Between a robot's torch bracket and the shock sensor that grips the torch there is a 15 mm gap. This piece fills it and keeps the torch aligned.

Datum: the bracket's flat top, midway between its two screw holes; forward is toward the nozzle.
- Two M6 screws come up through the bracket, 9 mm ahead and 9 mm behind, into threads in the sensor.
- Bracket and sensor each have places for two 4 mm dowels, 5 mm deep: one 15 mm behind and 9 mm to one side, the other 17 mm ahead and 9 mm to the other side.
- The bracket is 30 mm wide and ends 25 mm ahead. The sensor's pad is 28 mm wide, from 19 mm behind to 21 mm ahead.
- Side load up to 110 N, centred 61 mm ahead.
- Spatter; 400 a year.

A plain block does this job: 50 × 30 × 15 mm, so the sensor's pad is supported over its whole area and nothing overhangs the bracket's sides. Its two faces set the torch's height, which makes their spacing the size to watch.

The side load twists the torch by 110 N × 61 mm = 6.7 N m. The dowels stand on a diagonal, 36.7 mm apart, so the twist loads each with about 183 N. Moved sideways onto the centreline, the rear one would leave only 0.7 mm to the hole of its screw.

Their holes are reamed right through at 3.98 mm, so one 24 mm pin is held tight in the middle and stands out 4.5 mm at each face. Bracket and sensor are therefore aligned by the same pins.

The block is milled from 6061-T6 bar, with 3 mm corners, and painted against spatter.

The part in build123d (millimetres):

```python
"""Torch saddle.

The bracket's top, midway between its screw holes, lies at (245, 0, -42); x points forward and z up to the sensor.
"""

import math
from collections import namedtuple
from build123d import *

LEAD_IN = 0.5
PITCH = {3: 0.5, 4: 0.7, 5: 0.8, 6: 1, 8: 1.25, 10: 1.5, 16: 2}
CLEAR = {3: 3.4, 4: 4.5, 5: 5.5, 6: 6.6, 8: 9, 10: 11, 16: 18}
Flat = namedtuple("Flat", "way level spots height")  # a milled face between two corners, R10
Seat = namedtuple("Seat", "way level spots d height cored fit", defaults=(0, False))  # a round recess, from its floor
Holes = namedtuple("Holes", "way level spots d depth kind", defaults=("drill",))  # drill, tap or ream, from the mouth
Slot = namedtuple("Slot", "way level spots d height")  # a straight cut between two spots, from its floor
FLAT_CORNER = 10


def seat(way, level, spot=(0, 0)):
    """The place at a spot of a face, with its z along way."""
    axis, sign = "XYZ".index(way[1]), int(way[0] + "1")
    origin = [*spot[:axis], level, *spot[axis:]]
    return Location(Plane(origin, (0, 1, 0) if axis == 0 else (1, 0, 0), [sign * (k == axis) for k in range(3)]))


def box(u0, v0, u1, v1, r):
    return [(u0, v0, r), (u1, v0, r), (u1, v1, r), (u0, v1, r)]


def outline(corners, inset=0):
    """The face inside corners (u, v, radius), which run anticlockwise, less an inset all round."""
    bends = []
    for before, (u, v, r), after in zip([corners[-1], *corners], corners, [*corners[1:], corners[0]]):
        here = Vector(u, v)
        a, b = (here - Vector(before[:2])).normalized(), (Vector(after[:2]) - here).normalized()
        turn = math.atan2(a.cross(b).Z, a.dot(b))
        side, inward = math.copysign(1, turn), Vector(-a.Y - b.Y, a.X + b.X).normalized()
        here += inward * (inset / math.cos(turn / 2))
        r = max(r - side * inset, 1) if r else 0
        run = r * abs(math.tan(turn / 2))
        bends.append((here - a * run, here + inward * (side * r * (1 / math.cos(turn / 2) - 1)), here + b * run))
    edges = []
    for bend, following in zip(bends, [*bends[1:], bends[0]]):
        if (bend[0] - bend[2]).length > 1e-6:
            edges.append(Edge.make_three_point_arc(*bend))
        if (following[0] - bend[2]).length > 1e-6:
            edges.append(Edge.make_line(bend[2], following[0]))
    return Face(Wire(edges))


def prism(plane, corners, length, inset=0):
    return Solid.extrude(plane * outline(corners, inset), plane.z_dir * length)


def turned(profile, at=Location()):
    """A body of revolution about the z of a place, from corners (r, z) or (r, z, radius), anticlockwise."""
    return at * Solid.revolve(Plane.XZ * outline([(*p, 0)[:3] for p in profile]), 360, Axis.Z)


def machine(features, frame=Location()):
    """Cuts the features from the part that is being built."""
    for f in features:
        if isinstance(f, Flat):
            at = seat(f.way, f.level)
            a, b = (Plane(at).to_local_coords(seat(f.way, f.level, s).position) for s in f.spots)
            cutters = [prism(Plane(at), box(min(a.X, b.X), min(a.Y, b.Y), max(a.X, b.X), max(a.Y, b.Y), FLAT_CORNER), f.height)]
        elif isinstance(f, Slot):
            a, b = (seat(f.way, f.level, s).position for s in f.spots)
            cutters = [prism(Plane(a, b - a, Plane(seat(f.way, 0)).z_dir), box(-f.d / 2, -f.d / 2, (b - a).length + f.d / 2, f.d / 2, f.d / 2), f.height)]
        else:
            r = f.d / 2
            if isinstance(f, Seat):
                mouth = [(r, f.height - LEAD_IN), (r + LEAD_IN, f.height)] if f.fit else [(r, f.height)]
                profile = [(0, 0), (r, 0), *mouth, (0, f.height)]
            elif f.kind == "tap":
                core, floor = r - PITCH[f.d] / 2, -f.depth - 4 * PITCH[f.d]
                profile = [(0, floor), (core, floor), (core, -f.depth), (r, -f.depth), (r, 0), (0, 0)]
            else:
                profile = [(0, -f.depth), (r, -f.depth), (r, 0), (0, 0)]
            cutters = [turned(profile, seat(f.way, f.level, s)) for s in f.spots]
        add([frame * cutter for cutter in cutters], mode=Mode.SUBTRACT, clean=False)


SENSOR_DOWELS = [(230, -9), (262, 9)]
SENSOR_PAD = -27
TORCH_ARM_W = 30
TORCH_ARM_Z = (-57, -42)
SADDLE = box(218, -TORCH_ARM_W / 2, 268, TORCH_ARM_W / 2, 3)
SENSOR_THREADS = Holes("-Z", SENSOR_PAD, [(236, 0), (254, 0)], 6, 12, "tap")
SADDLE_H = SENSOR_PAD - TORCH_ARM_Z[1]
SADDLE_DOWELS = Holes("+Z", SENSOR_PAD, SENSOR_DOWELS, 3.98, SADDLE_H, "ream")
SADDLE_FEATURES = [SADDLE_DOWELS, Holes("+Z", SENSOR_PAD, SENSOR_THREADS.spots, CLEAR[6], SADDLE_H)]
plane = Plane.XY.offset(TORCH_ARM_Z[1])
corners = SADDLE
length = SADDLE_H
features = SADDLE_FEATURES

with BuildPart() as bar:
    add(prism(plane, corners, length))
    machine(features)

result = bar.part
```
